A servo tilts a 12.65 mm tube through a pair of gears, and the tube must turn 1.5 times as far as the servo. Your part is the gear on the tube. It also keeps the tube from sliding inwards through its bearing; a collar outside the tube's other bearing, with the same end play, stops it the other way.

Datum is the outer face of the tube's bearing, measured outwards along the tube. The bearing's inner ring is 14.8 mm across and turns with the tube; the fixed outer ring begins at 15.0 mm. The driving gear has 36 teeth, module 1, 20° pressure angle, occupies 10.2 to 19.2 mm and has its axis 30 mm away. A 3 mm cross hole through the tube lies at 5.4 mm and takes a spring pin. Leave 0.4 mm of end play.

Stall torque at the tube is 1.13 N·m. A push on a propeller guard can put up to 3.2 N·m on the tube, though the servo should give way before that. It runs dry and indoors, and we need two a year.

Ratio and centre distance call for 24 teeth of module 1. Acetal runs dry and quietly and is light. The blank is turned, then hobbed and cross-drilled, so no mould is needed.

At stall the teeth carry 1.13 / 0.012 = 94 N. Over the mating 9 mm face that is about 94 / (9 × 1 × 0.34) = 31 MPa at the root, which acetal stands for short stalls. The full 3.2 N·m would make it 87 MPa, more than acetal bears, so I rely on the servo giving way first; that needs a test. My teeth are 10.5 mm wide and overlap the other gear by at least 0.7 mm at each end, so end play never narrows the contact.

The pin goes through a plain 20 mm hub beside the teeth, where it weakens none of them. The hub is smaller than the 21.5 mm root circle, so the hob runs out freely over it.

Towards the bearing, a boss 14.6 mm across and 0.6 mm high touches the inner ring only. A 0.4 mm chamfer in the bore helps it onto the tube.

CAD program (CadQuery, mm):

```python
"""Pinion. Its boss, at z = 0, bears on the bearing's inner ring only. z runs outwards, from 0.4 mm (the end play) outside the bearing's outer face."""

import math
import cadquery as cq

HUB_BORE = 12.7
HUB_BOSS_D = 14.6
HUB_BOSS = 0.6
HUB_D = 20
HUB_LENGTH = 8.5
EDGE = 0.4
PIN_D = 3
PIN_AT = 5
MODULE = 1
PINION_TEETH = 24
BACKLASH = 0.1
PINION_FACE = 10.5


def gear_outline(plane, teeth):
    """Involute teeth of 20 degrees, the first one on +x."""
    pitch, pressure = MODULE * teeth / 2, math.radians(20)
    base, tip, root = pitch * math.cos(pressure), pitch + MODULE, pitch - 1.25 * MODULE
    involute = lambda angle: math.tan(angle) - angle
    half = lambda r: (math.pi * MODULE / 2 - BACKLASH) / (2 * pitch) + involute(pressure) - involute(math.acos(min(base / r, 1)))
    radii = [max(base, root) + (tip - max(base, root)) * k / 4 for k in range(5)]
    polar = lambda r, angle: (r * math.cos(angle), r * math.sin(angle))
    step = 2 * math.pi / teeth

    outline = plane.moveTo(*polar(root, -half(root)))
    for k in range(teeth):
        middle = k * step
        rising = [polar(r, middle - half(r)) for r in radii]
        falling = [polar(r, middle + half(r)) for r in reversed(radii)]
        outline = (
            outline.lineTo(*rising[0])
            .spline(rising[1:], includeCurrent=True)
            .threePointArc(polar(tip, middle), falling[0])
            .spline(falling[1:], includeCurrent=True)
            .lineTo(*polar(root, middle + half(root)))
            .threePointArc(polar(root, middle + step / 2), polar(root, middle + step - half(root)))
        )
    return outline.close()


gear = gear_outline(
    cq.Workplane("XY", origin=(0, 0, HUB_BOSS + HUB_LENGTH)), PINION_TEETH
).extrude(PINION_FACE)

pin_hole = (
    cq.Workplane("XZ", origin=(0, 0, PIN_AT))
    .circle(PIN_D / 2)
    .extrude(HUB_D, both=True)
)

hub = (
    cq.Workplane("XY")
    .circle(HUB_BOSS_D / 2)
    .extrude(HUB_BOSS)
    .faces(">Z")
    .workplane()
    .circle(HUB_D / 2)
    .extrude(HUB_LENGTH)
    .union(gear)
    .faces("<Z")
    .workplane()
    .hole(HUB_BORE)
    .faces("<Z")
    .edges(cq.selectors.RadiusNthSelector(0))
    .chamfer(EDGE)
    .cut(pin_hole)
)

result = hub
```
